This piece joins a syringe to a single-use infusion line. We need 20 million a year.

Take the mouth face as datum, with depths measured back along the axis.
- **Syringe:** a 6% cone, 3.925 to 4.027 mm at its tip, enters a socket of 4.29 mm at the mouth. Its two-start, right-hand thread (lead 5 mm) pulls on two opposite lugs at the mouth, 7.73 to 7.83 mm across, 1.2 mm thick at most and 2.7 to 3.5 mm wide. The hub behind them is 6.73 mm at most.
- **Screw cap:** 10.2 mm across at its rim, which can reach 7.45 mm back.
- **Tube:** clear plasticised PVC, 2.7 mm outside, 1.5 mm bore, entering from the far end.

Gloved fingers tighten it to 100 N mm. The tube joint takes 15 N of pull, and the liquid 2 bar. Air bubbles must be visible and find no pocket. It is used at 5 to 40 °C and wiped with alcohol.

Bubbles must show and the PVC tube must hold, so I choose clear ABS (MABS), which bonds to PVC with solvent. The volume calls for injection moulding.

The tube seat is 8 mm deep and narrows from 2.68 to 2.55 mm, so it grips the 2.7 mm tube up to a shoulder and leaves no gap behind the tube's end. The 4.8 mm stem leaves about 1 mm of wall round it.

The Luer socket is 8.5 mm deep. The smallest syringe tip wedges (4.29 − 3.925) / 0.06 = 6.1 mm in, so it never bottoms. The hub is 6.5 mm across and 7.5 mm long, which keeps the 11.8 mm flange just clear of the cap.

Two wings, 7.3 to 10.8 mm across, turn 100 N mm into about 11 N at the fingers. The mould's jaws part on their plane. The lugs stand square to it and have 5° of draft on their sides, so they release as the jaws open.

The part in build123d (millimetres):

```python
"""Female connector. Z runs from the end where the tube enters, at 0, to the mouth face, the brief's datum, at 22.9."""

from math import radians, tan
from build123d import *

BORE_D = 1.5
TAPER = 0.06
PITCH = 2.5
STARTS = 2
LEAD = PITCH * STARTS
FLANK = tan(radians(25))
MOUTH_D, MOUTH_R, LUER_DEPTH, HUB_D, HUB_LENGTH = 4.29, 0.15, 8.5, 6.5, 7.5  # female socket
LUG_D, LUG_THICK, LUG_WIDTH, LUG_DRAFT = 7.8, 1.1, 3.3, 5  # female lock
SLOPE = tan(radians(1))  # draft
EDGE_R = 0.3
LEAD_IN = 0.5  # chamfer where the tube enters
BURIED = 0.2  # how far a thread's root lies in its wall
STEM_D = 4.8
SOCKET_D, SOCKET_SLOPE = 2.68, tan(radians(0.5))  # seat of the solvent bond: it grips the soft tube from mouth to shoulder
STEM_LENGTH, FLANGE_D, FLANGE_THICK, FLANGE_CROWN = 13.2, 11.8, 2.2, 0.2
WING_START, WING_SPAN, WING_ROOT_SPAN, WING_R = 2.2, 7.3, 10.8, 0.8
WING_THICK = 1.3
FEMALE_SOCKET, FUNNEL = 8, 1  # depths of the tube's seat and of the step from Luer socket to bore
HUB_START = STEM_LENGTH + FLANGE_THICK
MOUTH = HUB_START + HUB_LENGTH


def corners(sketch, *points):
    """The vertices of a half section that lie at these points."""
    return [sketch.vertices().sort_by_distance(point)[0] for point in points]


def tube_socket(depth):
    """Half section of the seat for the tube, from its lead-in to its shoulder."""
    shoulder_r = SOCKET_D / 2 - (depth - LEAD_IN) * SOCKET_SLOPE
    return [(0, 0), (SOCKET_D / 2 + LEAD_IN, 0), (SOCKET_D / 2, LEAD_IN), (shoulder_r, depth), (BORE_D / 2, depth)]


def half_turn(crest_d, crest_width, root_d, height, crest_r=0):
    """Half a turn of the lock thread, from +X to -X; the middle of its crest crosses +Y at this height."""
    start, root_width = height - LEAD / 4, crest_width + abs(root_d - crest_d) * FLANK
    with BuildPart() as ridge:
        with BuildLine():
            Helix(LEAD, LEAD / 2, crest_d / 2, center=(0, 0, start))
        crest = [(crest_d / 2, start + crest_width / 2), (crest_d / 2, start - crest_width / 2)]
        with BuildSketch(Plane.XZ) as section:
            Polygon(*crest, (root_d / 2, start - root_width / 2), (root_d / 2, start + root_width / 2), align=None)
            if crest_r:
                fillet(corners(section, *crest), crest_r)
        sweep(is_frenet=True)
    return ridge.part


with BuildPart() as female:
    # Stem, flange and hub
    rim = [(FLANGE_D / 2, STEM_LENGTH + FLANGE_CROWN), (FLANGE_D / 2, HUB_START - FLANGE_CROWN)]
    with BuildSketch(Plane.XZ) as section:
        Polygon((0, 0), (STEM_D / 2, 0), (STEM_D / 2, STEM_LENGTH), *rim,
                (HUB_D / 2, HUB_START), (HUB_D / 2, MOUTH), (0, MOUTH), align=None)
        fillet(corners(section, (STEM_D / 2, 0), (STEM_D / 2, STEM_LENGTH), *rim, (HUB_D / 2, HUB_START)), EDGE_R)
    revolve(axis=Axis.Z)
    # Two wings
    wing_root = STEM_LENGTH + FLANGE_CROWN
    with BuildSketch(Plane.XZ) as wings:
        Polygon((-WING_SPAN / 2, WING_START), (WING_SPAN / 2, WING_START),
                (WING_ROOT_SPAN / 2, wing_root), (-WING_ROOT_SPAN / 2, wing_root), align=None)
        fillet(wings.vertices().group_by(Axis.Y)[0], WING_R)
    extrude(amount=WING_THICK / 2, both=True)
    # Two lugs, short lengths of the thread that bear with their whole flanks, square to the wings
    with BuildPart(mode=Mode.PRIVATE) as lug:
        add(half_turn(LUG_D, LUG_THICK - (LUG_D - HUB_D) * FLANK, HUB_D - 2 * BURIED, MOUTH - LUG_THICK / 2))
        with BuildSketch(Plane.XY.offset(MOUTH)):
            with Locations((0, HUB_D / 2)):
                Trapezoid(LUG_WIDTH, LUG_D - HUB_D + 2 * BURIED, 90 - LUG_DRAFT)
        extrude(amount=-PITCH, mode=Mode.INTERSECT)
    with PolarLocations(0, STARTS):
        add(lug.part)
    # Tube socket, bore and Luer socket
    floor = MOUTH - LUER_DEPTH
    throat = (BORE_D / 2 + (floor - FUNNEL - FEMALE_SOCKET) * SLOPE, floor - FUNNEL)
    with BuildSketch(Plane.XZ):
        Polygon(*tube_socket(FEMALE_SOCKET), throat, ((MOUTH_D - TAPER * LUER_DEPTH) / 2, floor),
                (MOUTH_D / 2, MOUTH), (0, MOUTH), align=None)
    revolve(axis=Axis.Z, mode=Mode.SUBTRACT)
    fillet(female.faces().sort_by(Axis.Z)[-1].inner_wires()[0].edges(), MOUTH_R)

result = female.part
```
